Datum: middle of the rear edge of the underside; x sideways, y forward, z up.
- The part carries 32 upright magnet rods, which a lift lowers into plastic sleeves to collect beads from samples.
- Rods: 3.4 mm tubes reaching 56.5 mm below the underside, at x ±43 and ±97, y 15.5 to 78.5 in steps of 9. Each has 0.4 mm a side in its sleeve.
- Yoke behind, face at y 0: two 3 mm dowels at x ±60, four M3 threads at x ±20 and ±72, all at z 3.25.
- A stalled lift puts 120 N upward on the rods, at worst on a front corner.
- With the power off, only friction and motor detent hold the lift, so mass counts.
- Another frame closes to 6 mm below the underside; 17 mm is free above it.
- Wiped with 70% ethanol, irradiated with UVC.
- 300 a year.

Thirty-two rods must agree with thirty-two sleeves, so all seats are drilled and reamed from one zero in a single milled plate of 6061, 205 x 85 x 6.5 mm, then anodised.

The seats are 3.43 mm. That play alone lets a rod held over 6 mm lean 0.03 x 56.5 / 6 = 0.28 mm at its tip, over half the clearance, so a fixture holds the tips while the adhesive sets.

Three windows remove 9,800 mm² x 6.5 mm, or 172 g of 306 g. They also give access to the screws and dowels in the 8 mm rear bar. The plate's thickness carries the 5.5 mm heads of the M3 screws.

If one outer bar took the whole stall, the stress at its rearmost rod hole would be 120 x 63 / 78 = 97 MPa, well below yield. The joint is weaker: 120 x 78.5 / 3.25 = 2,900 N pulls on the screws, and a corner load may stretch one. That needs a test.

The model, in build123d:

```python
"""Rod frame. Here y runs rearward and the rear edge lies at y = 131, so the brief's y is 131 less this one; x and z start as in the brief."""

from collections import namedtuple
from build123d import *

REAR = 381
WALL = 4
RECESS_Y = (12, 21)
NOSE = (-29, 307)
FASCIA_TILT = 8
SCREEN_X = 74
SCREEN_UP = 57.5
BASE_Z = 38.5
BASE_T = 6
FLOOR = BASE_Z + BASE_T
PANEL_T = 1.5
PANEL_X = 168
PANEL_Y = REAR - 2
HINGE_X = 123
HINGE_Y = 13
HINGE_Z = 41.5
DOOR_T = 6
DOOR_FACE = -3.5
DROOP = 2
DOOR_BACK = DOOR_FACE - DOOR_T
LEAF_T = 2.5
ROOF = 325
BACK = 148
DECK = 102
NEST_X = (-70, 70)
NEST_Y = 84
LOCATOR_H = 16.5
PITCH = 9
ROWS = [(k - 3.5) * PITCH for k in range(8)]
HEATED = [x + (column - 6.5) * PITCH for x in NEST_X for column in (1, 6, 7, 12)]
STRIP_Z = 83
POSTS = [(x, y) for x in (-140.5, 0, 140.5) for y in (34.5, 125)]
UV_AT = (0, 44, ROOF)
LED_AT = (-45, 61, ROOF)
FILTER_AT = (50, 99)
FILTER_L = 200
FILTER_H = 20
PLENUM_H = 22
DUCT_T = 3
FAN_X = 45
CARRIAGE_X, LANES = -22.5, (-97, -43, 43, 97)
FRAME_T = 6.5
COMB_TOP = 214
ROD_BOTTOM = 268.5
ROD_FRAME_W = 205
YOKE_Y = 131
YOKE_T = 8
SLIDE_T = 7
SLIDE_Y = YOKE_Y + YOKE_T
ROD_SEAT = 3.43
SCREW_X = 6
SCREW_Y = (175, 225)
RAIL_Y = 200
TRAVERSE_Z = 92
PLATE_T, COLUMN_X, COLUMN_Y, HEAD_Z, BRACKET_X = 8, (32, 42), (152, 256), 354, 95
LIFT_X, LIFT_Y, LIFT_H, LIFT_Z = (-15.5, 16), (SLIDE_Y + SLIDE_T, 240), 35, (174, 292.5)
PLATE_X = (-30, 45)
SHIM_T = 1
DOWEL_D, DOWEL_L, TIGHT, SLIP = 3, 8, 2.98, 3.02
BLOCK_X, GUIDE_Y, PORTAL_X, PORTAL_Y, STEEL_T = 15, 280, 174, (260, 298), 3
Rail = namedtuple("Rail", "w h pitch block_w block_l block_h across along tapped")
MGN12, MGN15 = Rail(12, 8, 25, 27, 34.7, 13, 20, 15, 3.5), Rail(15, 10, 40, 32, 58.8, 16, 25, 25, 4)
CARRIAGE_Z, PORTAL_Z = FLOOR + MGN15.block_h, HEAD_Z - SHIM_T - MGN12.block_h
BOARD_T = 1.6
STANDOFF = 10
BOARD_HOLES = [(x, y) for x in (-95, 0, 95) for y in (-50, 50)]
SUPPLY_AT = (-40, 128)
EARTH_AT = (115, 170)
BOND_AT = (145, 330, FLOOR)
UP, DOWN, FORE, AFT, LEFT, RIGHT = Rot(), Rot(180, 0, 0), Rot(90, 0, 0), Rot(-90, 0, 0), Rot(0, -90, 0), Rot(0, 90, 0)
HANG = (Align.CENTER, Align.CENTER, Align.MAX)
STAND = (Align.CENTER, Align.CENTER, Align.MIN)
CUT = Mode.SUBTRACT


def grid(xs, ys, zs, way=UP):
    return [Pos(x, y, z) * way for x in xs for y in ys for z in zs]


def on(places, spots):
    return [place * spot for place in places for spot in spots]


def square(a, b, z, way=UP):
    return grid((-a / 2, a / 2), (-b / 2, b / 2), [z], way)


CARRIAGE = Pos(CARRIAGE_X, 0, 0)
DOOR = Pos(0, HINGE_Y, HINGE_Z) * Rot(DROOP, 0, 0)
FACE = Pos(0, *NOSE) * Rot(90 - FASCIA_TILT, 0, 0)
SCREEN = FACE * Pos(SCREEN_X, SCREEN_UP)
BOARD = Pos(-30, PANEL_Y + PANEL_T - STANDOFF, 270) * FORE
LIFTS = [CARRIAGE * Pos(0, 0, z) for z in LIFT_Z]
YOKES = [CARRIAGE * Pos(0, 0, COMB_TOP) * Rot(0, 180, 0), CARRIAGE * Pos(0, 0, ROD_BOTTOM)]
HINGES = [Pos(x, HINGE_Y, HINGE_Z) for x in (-HINGE_X, HINGE_X)]
STRIPS = [Pos(x, NEST_Y, STRIP_Z) for x in HEATED]
FILTER, DUCT = Pos(*FILTER_AT, ROOF), Pos(*FILTER_AT, ROOF + 1)
FAN = DUCT * Pos(FAN_X, 0, PLENUM_H)
MOTORS = [*(CARRIAGE * Pos(SCREW_X, y, HEAD_Z + PLATE_T) * DOWN for y in SCREW_Y), Pos(BRACKET_X + STEEL_T, RAIL_Y, TRAVERSE_Z) * LEFT]
NUT_SEATS = [Pos(SCREW_X, y, 0) * Rot(0, 0, turn) * DOWN for y, turn in zip(SCREW_Y, (45, -45))]
NUTS = [*(lift * seat for lift, seat in zip(LIFTS, NUT_SEATS)), CARRIAGE * Pos(COLUMN_X[1], RAIL_Y, TRAVERSE_Z) * RIGHT]
BLOCKS = [*(lift * Pos(COLUMN_X[0], RAIL_Y, LIFT_H / 2) * LEFT for lift in LIFTS), CARRIAGE * Pos(BLOCK_X, GUIDE_Y, PORTAL_Z)]
LONG_BLOCK = CARRIAGE * Pos(BLOCK_X, RAIL_Y, FLOOR)
RAILS = [CARRIAGE * Pos(COLUMN_X[0], RAIL_Y, 226.5) * LEFT, Pos(15, GUIDE_Y, PORTAL_Z), Pos(10, RAIL_Y, FLOOR)]
RAIL_HOLES = range(-100, 101, MGN15.pitch), (-50, 0, 50), (-60, 20, 60)
LIFT_FLAG = Pos(26, LIFT_Y[1], LIFT_H / 2) * AFT * Rot(0, 0, 180)
FLAGS = [*(lift * LIFT_FLAG for lift in LIFTS), CARRIAGE * Pos(sum(COLUMN_X) / 2, COLUMN_Y[1], FLOOR + 6) * AFT * Rot(0, 0, -90)]
SENSORS = [*(lift * Pos(COLUMN_X[0], LIFT_Y[1] + 0.5, LIFT_H / 2 + 5) * LEFT for lift in LIFTS), CARRIAGE * Pos(COLUMN_X[0] - 6.5, COLUMN_Y[1] + 0.5, FLOOR)]
DOWELS = {  # each is pressed into the piece behind, and looks toward the one that it locates
    "runner": on(LIFTS, grid([LIFT_X[1]], [RAIL_Y + (MGN15.block_w + DOWEL_D) / 2], (4, LIFT_H - 4), RIGHT)),
    "slide": on(LIFTS, [Pos(x, LIFT_Y[0], z) * FORE for x, z in ((-11, 15.5), (12, 4))]),
    "yoke": on(YOKES, grid((-12, 12), [SLIDE_Y], [18], FORE)),
    "frame": on(YOKES, grid((-60, 60), [YOKE_Y], [FRAME_T / 2], FORE)),
}
SUPPLY = Pos(SUPPLY_AT[0], PANEL_Y, SUPPLY_AT[1]) * FORE
EARTH = Pos(EARTH_AT[0], PANEL_Y + PANEL_T, EARTH_AT[1]) * FORE
LUGS = [*on([EARTH], grid([0], [0], (2, 6, 6.8))), Pos(BOND_AT) * Pos(0, 0, 0.5)]  # the mains earth lies first, under a nut of its own
CLIPS = [CARRIAGE * Pos(-20, 270, HEAD_Z + PLATE_T), Pos(-125, GUIDE_Y, PORTAL_Z)]
RODS = [CARRIAGE * Pos(x, NEST_Y + y, ROD_BOTTOM) for x in LANES for y in ROWS]
Screws = namedtuple("Screws", "kind d length spots")
CAP, BUTTON, SUNK, PAN, SHOULDER, THUMB = "ISO4762", "ISO7380", "ISO10642", "TAPPING", "shoulder screw", "knurled thumb screw"
SCREWS = {
    "Hood screw": Screws(BUTTON, 4, 12, grid((-197, 197), (70, 245), [BASE_Z], DOWN)),
    "Fascia screw": Screws(PAN, 3.5, 16, grid((-164, 164), [RECESS_Y[1] + WALL], [365], AFT) + grid([-50], [RECESS_Y[1] + WALL], (355, 405), AFT)),
    "Screen screw": Screws(PAN, 2.9, 9.5, on([SCREEN], square(176, 80, -14.5, DOWN))),
    "Hinge screw": Screws(BUTTON, 3, 8, on(HINGES, grid((-18, 0, 18), [11], [FLOOR + LEAF_T - HINGE_Z]))),
    "Leaf screw": Screws(BUTTON, 3, 6, on([DOOR * Pos(x, 0) for x in (-HINGE_X, HINGE_X)], grid((-18, 0, 18), [-11], [DOOR_BACK - LEAF_T], DOWN))),
    "Handle screw": Screws(SUNK, 3, 8, on([DOOR], grid((-150, 0, 150), [-216.5], [DOOR_BACK - 3.5], DOWN))),
    "Post screw": Screws(CAP, 3, 14, [Pos(x, y, BASE_Z) * DOWN for x, y in POSTS]),
    "Locator screw": Screws(CAP, 3, 45, [Pos(x, y, DECK + LOCATOR_H - 4.5) for x, y in POSTS]),  # tightened with a gauge plate in each nest and the rods lowered into it
    "Strip screw": Screws(SHOULDER, 3, 5, on(STRIPS, grid([0], (-2 * PITCH, 2 * PITCH), [0], DOWN))),
    "Liner screw": Screws(BUTTON, 4, 6, grid((-179, 179), (50, 130), [FLOOR + 1])),
    "Wall screw": Screws(BUTTON, 4, 6, grid((-155, 155), [BACK + 11], [FLOOR + 1])),
    "Roof screw": Screws(BUTTON, 4, 6, grid((-154, 154), [BACK - 10], [ROOF + 2])),
    "Fan screw": Screws(PAN, 3.5, 13, [FAN * Pos(47 * s, -18 * s, 3) for s in (-1, 1)]),
    "Duct screw": Screws(BUTTON, 4, 8, on([DUCT], square(FILTER_L + 16, 40, DUCT_T))),
    "Filter screw": Screws(THUMB, 4, 25, on([FILTER], grid((8 - FILTER_L / 2, FILTER_L / 2 - 8), [0], [-FILTER_H], DOWN))),  # undone by hand in the chamber
    "Lamp screw": Screws(BUTTON, 3, 6, on([Pos(UV_AT), Pos(LED_AT)], grid((-70, 70), [0], [1]))),
    "Frame screw": Screws(CAP, 3, 14, on(YOKES, grid((-72, -20, 20, 72), [YOKE_Y - 8], [FRAME_T / 2], FORE))),
    "Yoke screw": Screws(CAP, 4, 10, on(YOKES, [Pos(x, YOKE_Y + 4, z) * FORE for x, z in ((-9.5, 9.5), (0, 15), (9.5, 9.5))])),
    "Slide screw": Screws(CAP, 3, 14, on(LIFTS, grid((-9, 3), [SLIDE_Y], [8], FORE))),
    "Buffer screw": Screws(CAP, 3, 40, [LIFTS[1] * Pos(-3, LIFT_Y[0] + 5.5, LIFT_H - 3.5)]),
    "Lift screw": Screws(CAP, 3, 35, on(BLOCKS[:2], square(MGN15.along, MGN15.across, COLUMN_X[0] - LIFT_X[0]))),
    "Guide screw": Screws(CAP, 3, 8, on(BLOCKS[2:], square(MGN12.along, MGN12.across, MGN12.block_h + 5))),
    "Carriage screw": Screws(CAP, 3, 8, on([LONG_BLOCK], square(MGN15.along, MGN15.across, MGN15.block_h + 5))),
    "Column screw": Screws(CAP, 5, 20, on([CARRIAGE], grid([sum(COLUMN_X) / 2], (165, 235), [CARRIAGE_Z], DOWN))),
    "Head screw": Screws(CAP, 5, 20, on([CARRIAGE], grid([sum(COLUMN_X) / 2], (175, 235), [HEAD_Z + PLATE_T]))),
    "Lift rail screw": Screws(CAP, 3, 14, on(RAILS[:1], grid(RAIL_HOLES[0], [0], [MGN15.h - 4.5]))),
    "Guide rail screw": Screws(CAP, 3, 8, on(RAILS[1:2], grid(RAIL_HOLES[1], [0], [MGN12.h - 4.5]))),
    "Base rail screw": Screws(CAP, 3, 10, on(RAILS[2:], grid(RAIL_HOLES[2], [0], [MGN15.h - 4.5]))),
    "Motor screw": Screws(CAP, 3, 8, on(MOTORS[:2], square(31, 31, 4.5))),  # NEMA 17
    "Traverse screw": Screws(CAP, 3, 6, on(MOTORS[2:], square(31, 31, STEEL_T))),  # NEMA 17
    "Nut screw": Screws(CAP, 3, 10, on(NUTS, grid([0], (-9.5, 9.5), [3.5]))),  # the nuts float 0.5, and are tightened when run up to their motors
    "Flag screw": Screws(BUTTON, 3, 6, on(FLAGS, grid((25, 35), [0], [1]))),
    "Sensor screw": Screws(CAP, 3, 8, on(SENSORS, grid([0], (-9.5, 9.5), [3]))),
    "Shutter screw": Screws(BUTTON, 3, 6, on([CARRIAGE], grid((-1, 35), [COLUMN_Y[0]], (CARRIAGE_Z + PLATE_T / 2, HEAD_Z + PLATE_T / 2), FORE))),
    "Cover screw": Screws(BUTTON, 3, 6, on([CARRIAGE], grid([PLATE_X[0] - 1], [170], (CARRIAGE_Z + PLATE_T / 2, HEAD_Z + PLATE_T / 2), LEFT)
                                           + grid([sum(COLUMN_X) / 2], [COLUMN_Y[1] + 1], (130, 270), AFT))),
    "Clip screw": Screws(BUTTON, 3, 6, on(CLIPS, [Pos(10, 0, 1.5)])),
    "Portal screw": Screws(CAP, 5, 8, grid((-PORTAL_X - 16, PORTAL_X + 16), (PORTAL_Y[0] + 8, PORTAL_Y[1] - 8), [FLOOR + STEEL_T])),
    "Bracket screw": Screws(CAP, 5, 8, grid([BRACKET_X + 22], (RAIL_Y - 27, RAIL_Y + 27), [FLOOR + STEEL_T])),  # beside the motor
    "Panel screw": Screws(BUTTON, 4, 8, grid((7 - PANEL_X, PANEL_X - 7), [PANEL_Y + PANEL_T], (75, 235, 400), AFT)),
    "Supply screw": Screws(BUTTON, 4, 6, on([SUPPLY], square(150, 50, -PANEL_T, DOWN))),
    "Earth screw": Screws(CAP, 4, 6, [LUGS[3] * Pos(0, 0, 0.8)]),
    "Board screw": Screws(BUTTON, 3, 6, [BOARD * Pos(x, y, BOARD_T) for x, y in BOARD_HOLES]),
}
CLEARANCE = {2.9: 3.4, 3: 3.4, 3.5: 4, 4: 4.5, 4.2: 4.5, 5: 5.5}


def bore(spots, d, depth, place=UP, align=HANG):
    with Locations(*on([place.inverse()], spots)):
        Cylinder(d / 2, depth, align=align, mode=CUT)


def clear(*names, place=UP, sunk=0):
    for s in map(SCREWS.get, names):
        bore(s.spots, CLEARANCE[s.d], s.length, place)
        if sunk:
            bore(s.spots, 1.5 * s.d + 2, sunk, place, STAND)


def ream(name, d, place=UP, through=False):
    """A dowel's seat: tight behind the joint, or a slip fit before it."""
    for size, depth in ((d, DOWEL_L if through else DOWEL_L / 2 + 0.2), (DOWEL_D - 0.2, DOWEL_L / 2 + 0.8)):
        bore(DOWELS[name], size, depth, place, HANG if d == TIGHT else STAND)


def outline(*points):
    """A polygon whose corners (x, y, radius) are rounded."""
    with BuildSketch() as sketch:
        Polygon(*[p[:2] for p in points], align=None)
        for x, y, radius in (p for p in points if len(p) > 2):
            fillet(sketch.vertices().sort_by_distance((x, y, 0))[0], radius)
    return sketch.face()


def prism(face, axis, span, mode=Mode.ADD):
    """Extrudes an outline in y, z along X; in x, z along Y; in x, y along Z."""
    plane, way = {"X": (Plane.YZ, Vector(1, 0, 0)), "Y": (Plane.XZ, Vector(0, 1, 0)), "Z": (Plane.XY, Vector(0, 0, 1))}[axis]
    extrude(Pos(way * span[0]) * (plane * face), span[1] - span[0], dir=way, mode=mode)


def rounded(us, vs, radius):
    return outline((us[0], vs[0], radius), (us[1], vs[0], radius), (us[1], vs[1], radius), (us[0], vs[1], radius))


def windows(spans):
    for xs in ((LANES[0] + 9, LANES[1] - 9), (LANES[1] + 9, LANES[2] - 9), (LANES[2] + 9, LANES[3] - 9)):
        for ys in spans:
            prism(rounded(xs, ys, 4), "Z", (0, FRAME_T), CUT)


with BuildPart() as p:
    prism(rounded((-ROD_FRAME_W / 2, ROD_FRAME_W / 2), (46, YOKE_Y), 2), "Z", (0, FRAME_T))
    windows([(53, YOKE_Y - 8)])
    bore(RODS, ROD_SEAT, FRAME_T, YOKES[1], STAND)
    ream("frame", SLIP, YOKES[1], through=True)
    clear("Frame screw", place=YOKES[1])

result = p.part
```
